- Upper tie of a circuit breaker's drive module: it joins the module's two side plates and fixes them to the cabinet's back wall.
- Side plates: 6 mm steel, inner faces 50 mm to each side of the module's middle plane. Each has two 9 mm holes, one 10 mm above and one 10 mm below the block's centre line, and 12 mm in front of the wall.
- Back wall: 4 mm sheet with two 11 mm holes, level with that centre line and 22 mm to each side of the middle plane. Bolts can be tightened only from behind it.
- Shims between wall and block make up for the welded frame: 2 mm nominal, 0.5 to 4 mm possible. They are 80 mm wide and 40 mm high.
- While the breaker closes, an estimated 148 N m, still to be tested, acts on the module about a shaft 270 mm lower, and pushes the block against the wall with 148 / 0.27 = 550 N.
- Indoors; 2,000 a year.

Bright bar of 40 x 20 mm already has the four long faces this block needs. It is sawn, and only its ends are faced, to 100 mm, because they set the distance between the plates. The load of 550 N is small for such a section, so mild steel S235 with zinc will do.

Each end has two M8 threads, 20 mm apart and 19 mm deep. One screw would let a plate turn about it; two keep the module square. The bar leaves at least 6 mm of steel round each thread.

The two holes for the wall are tapped M8 through the 20 mm thickness. A nut would need a spanner between the plates, where nobody can reach once the module is in. In the wall's 11 mm holes the bolts can shift by 1.5 mm each way, so the module can settle before they are tightened.

The cross holes end 5 mm short of the end threads, measured along the bar, so they don't meet.

CAD program (FreeCAD, mm):

```python
"""Wall block, drawn on end: z runs across the module from its middle plane, x points up in the cabinet, and y is square to the wall."""

import FreeCAD as App
import Part
from FreeCAD import Vector

SIDES = (-1, 1)
MODULE_IN = 50
BLOCK, BLOCK_SCREW, BLOCK_BOLT_X = (40, 20), 10, 22

bolt_hole = 8

length, width = BLOCK
block = Part.makeBox(length, width, 2 * MODULE_IN, Vector(-length / 2, -width / 2, -MODULE_IN))

# Blind screw holes, into the block from both ends
screw_holes = [
    Part.makeCylinder(8 / 2, 19, Vector(u * BLOCK_SCREW, 0, s * MODULE_IN), Vector(0, 0, -s))
    for u in SIDES
    for s in SIDES
]

# Bolt holes, through the block along y
bolt_holes = [
    Part.makeCylinder(bolt_hole / 2, width + 2, Vector(0, -width / 2 - 1, s * BLOCK_BOLT_X), Vector(0, 1, 0))
    for s in SIDES
]

result = block.cut(screw_holes + bolt_holes)
Part.show(result)
```
